This is the floor of a hand-pushed air disinfector of 25 kg. Positions are in mm from the centre of its top face: x right, y rear, angles from x.

- Five castor mounts below, with 16 mm spigots: radius 170, from −90° in steps of 72°.
- Four uprights at 30, 150, 210 and 330°, each with three M5 screws from above: 161.5 out on its axis, and 139.5 out, 25.5 to either side.
- Skirt round the plate, inner radius 195.9: M5 from below at radius 187, same four angles, with 0.8 mm of play. At the rear it bends in to y = 179 over x ±47.
- Electrical box, M4 from above: (±84, −95), (±84, 120). Its rear wall stands at y = 177.
- Circuit board, M3 from above: x −60 and 40, y 63 and 133.
- Power supply, M3 from below: (−10, −75), (−10, 3).
- Earth stud, M4: (58, 158).
- Push of 100 N, 636 above the plate.
- 3,000 a year.

The push puts 100 × 636 = 64 N m into the uprights' screws. A plate of S235, 5 mm thick, gives their M5 threads a full diameter of length, so no nuts are needed underneath. It also takes the welds of the castor mounts, and its 4.5 kg lies low, where weight helps against tipping.

The outline is laser-cut to a radius of 194.5, 1.4 mm inside the skirt. A flat notch 100 wide at y = 177 ends level with the electrical box and leaves 2 mm to the skirt's recess.

Five 16.3 mm holes centre the castor mounts for welding. The small holes are drilled in a jig, which keeps the pattern true, and twenty of them are tapped: twelve M5, four M4 and four M3. The skirt's holes are 6.6 mm, for its play. The plate is powder coated after welding, since the heat would burn a coat put on before. All threads are plugged for it, and a ring 12 mm across round the earth stud's hole is masked on the top face, so that the stud meets bare steel and earths the plate.

The model, in build123d:

```python
"""Base plate. Its underside lies on z = 0, so the brief's datum, the centre of the top face, is at z = 5."""

import math
from build123d import *

CASTOR_R = 170
CASTOR_ANGLES = range(-90, 270, 72)
SPIGOT_D = 16
BASE_T = 5
BASE_R = 194.5
BUMPER_BOSS_R = 187
SCALLOP_W = 76
UPRIGHT_R = 151
UPRIGHT_W = 30
SHOULDER_DEPTH = 19
UPRIGHT_ANGLES = (30, 150, 210, 330)
FOOT_REACH = 10.5
SIDE_FOOT_W = 15
FOOT_HOLES = [(FOOT_REACH, 0)] + [(SIDE_FOOT_W / 2 - SHOULDER_DEPTH, side * (UPRIGHT_W / 2 + FOOT_REACH)) for side in (-1, 1)]
CLEAR = {3: 3.4, 4: 4.5, 5: 5.5}
LOOSE = {4: 5.5, 5: 6.6, 6: 8}  # where a moulding meets the frame
BOX_REAR = 177
BOX_SCREWS = [(side * 84, y) for side in (-1, 1) for y in (-95, 120)]
SUPPLY_AT = (-10, -36)
SUPPLY_HOLES = [(0, -39), (0, 39)]
MAIN_AT = (-10, 98)
MAIN_HOLES = [(sx * 50, sy * 35) for sx in (-1, 1) for sy in (-1, 1)]
EARTH_AT = (58, 158)


def polar(radius, angle):
    return radius * math.cos(math.radians(angle)), radius * math.sin(math.radians(angle))


def around(radius, angles):
    return [polar(radius, angle) for angle in angles]


def shifted(origin, spots):
    return [(origin[0] + x, origin[1] + y) for x, y in spots]


def base_holes():
    """The base plate's holes: clear ones by diameter and tapped ones by thread."""
    clear = {
        SPIGOT_D + 0.3: around(CASTOR_R, CASTOR_ANGLES),
        LOOSE[5]: around(BUMPER_BOSS_R, UPRIGHT_ANGLES),
        CLEAR[4]: [EARTH_AT],
        CLEAR[3]: shifted(SUPPLY_AT, SUPPLY_HOLES),
    }
    tapped = {
        5: [tuple(Vector(UPRIGHT_R + x, y).rotate(Axis.Z, angle))[:2] for x, y in FOOT_HOLES for angle in UPRIGHT_ANGLES],
        4: BOX_SCREWS,
        3: shifted(MAIN_AT, MAIN_HOLES),
    }
    return clear, tapped


with BuildPart() as plate:
    with BuildSketch():
        Circle(BASE_R)
        with Locations((0, BOX_REAR + 20)):
            RectangleRounded(SCALLOP_W + 24, 40, 3, mode=Mode.SUBTRACT)
        for holes in base_holes():
            for diameter, spots in holes.items():
                with Locations(*spots):
                    Circle(diameter / 2, mode=Mode.SUBTRACT)
    extrude(amount=BASE_T)

result = plate.part
```
